The rotor of our 1.8° stepper motor carries four toothed cores, each 11 mm long, in pairs with a ring magnet between. This is the sheet that they are stacked from. Four full steps must move the rotor by one tooth.

It turns in a stator bore of 35 mm with 0.08 mm of air a side; the stator's teeth are 0.89 mm wide at their tips. The shaft's seat is 16.95 mm across, with one keyway 3 mm wide whose floor lies 7.6 mm from the axis. The cores are bonded there, with all keys against one flank of the keyway, and the rims are ground on the finished rotor.

The two cores of a pair must stand half a tooth pitch apart, and we want to pay for only one tool. A core has to hold together while it is handled. Each carries 0.4 N m. Plan for 1.68 million sheets a year.

Four steps of 1.8° make 7.2° a tooth, hence 50 teeth. The sheet is stamped from 0.5 mm electrical steel, M400-50A, and 22 sheets make a core: 21 of these and an end sheet, which has holes right through for the last pegs, so that none stands proud of the core's face.

The finished rim is 34.84 mm; the die leaves 0.15 mm a side for grinding. Gaps are 1.3 mm wide at the rim, which leaves teeth of 0.89 mm to match the stator's. The gaps narrow to 0.6 mm over their 1.1 mm depth, so each tooth widens toward its root.

The key does the work of a second tool. It lies 1.8°, a quarter pitch, off the middle of a tooth. Turned over, the same core stands 3.6° from its partner, which is half a pitch.

The 17 mm bore leaves 0.05 mm on the seat for adhesive. The key is 2.92 mm wide and its tip stays 0.15 mm off the keyway's floor. Four half-sheared pegs, 1.5 mm across on a 12.5 mm radius, lock each sheet to the next.

CAD program (build123d, mm):

```python
"""Rotor lamination."""

import math
from build123d import *

SHEET_T = 0.5
BORE_D = 35
TOOTH_ROOT_R = 0.25
LOCK_D = 1.5
LOCK_H = 0.25
LOCK_FIT = 0.02  # by which a peg springs back
AIR_GAP = 0.08
ROTOR_D = BORE_D - 2 * AIR_GAP
ROTOR_TEETH = 50
ROTOR_GAP = (1.3, 0.6, 1.1)  # between two teeth: width at the tip, width at the root, depth
ROTOR_LOCK_R = 12.5
SEAT_D = 17
KEY_W = 3
KEY_PLAY = 0.08
KEY_AT = 7.75
ON_Z = (Align.CENTER, Align.CENTER, Align.MIN)


def turned(point, degrees):
    """A point of the x-y plane, turned about the axis."""
    c, s = math.cos(math.radians(degrees)), math.sin(math.radians(degrees))
    return (point[0] * c - point[1] * s, point[0] * s + point[1] * c)


def pattern(point, count, start=0):
    return [turned(point, start + k * 360 / count) for k in range(count)]


ROTOR_LOCKS = pattern((ROTOR_LOCK_R, 0), 4, 45)
ROTOR_GAP_ANGLES = [90 + (k - 0.25) * 360 / ROTOR_TEETH for k in range(ROTOR_TEETH)]


def outline(corners):
    """The sketch inside a list of corners, each rounded by its radius."""
    with BuildSketch() as sketch:
        with BuildLine():
            Polyline(*[corner[:2] for corner in corners], close=True)
        make_face()
        for x, y, radius in (corner for corner in corners if len(corner) == 3):
            fillet(sketch.vertices().sort_by_distance((x, y, 0))[0], radius)
    return sketch.sketch


def gap_corners(tip_r, gap, way):
    """The gap between two teeth whose tips lie at tip_r on +x; way is 1 in a bore and -1 on a rim."""
    wide, narrow, depth = gap
    tip = math.sqrt(tip_r**2 - wide**2 / 4)
    lead = 0.15  # the flanks run on past the tips
    side = [(tip_r + way * depth, narrow / 2, TOOTH_ROOT_R), (tip - way * lead, wide / 2 + lead * (wide - narrow) / (2 * depth)), (tip - way * 0.6, wide / 2)]
    return [*side, *[(x, -y, *r) for x, y, *r in reversed(side)]][::way]


ROTOR_TOOTH_GAP = gap_corners(ROTOR_D / 2, ROTOR_GAP, -1)


def rotor_sketch():
    with BuildSketch() as sheet:
        Circle(ROTOR_D / 2)
        with Locations(*[Rot(Z=angle) for angle in ROTOR_GAP_ANGLES]):
            add(outline(ROTOR_TOOTH_GAP), mode=Mode.SUBTRACT)
        Circle(SEAT_D / 2, mode=Mode.SUBTRACT)
        with Locations((0, KEY_AT)):
            Rectangle(KEY_W - KEY_PLAY, 2, align=(Align.CENTER, Align.MIN))
    return sheet.sketch


sketch = rotor_sketch()
locks = ROTOR_LOCKS
end = False

with BuildPart() as sheet:
    extrude(sketch, amount=SHEET_T, dir=(0, 0, 1))
    with Locations(*locks):
        Cylinder(LOCK_D / 2, SHEET_T if end else LOCK_H, align=ON_Z, mode=Mode.SUBTRACT)
        if not end:
            with Locations((0, 0, SHEET_T)):
                Cylinder((LOCK_D + LOCK_FIT) / 2, LOCK_H, align=ON_Z)

result = sheet.part
```
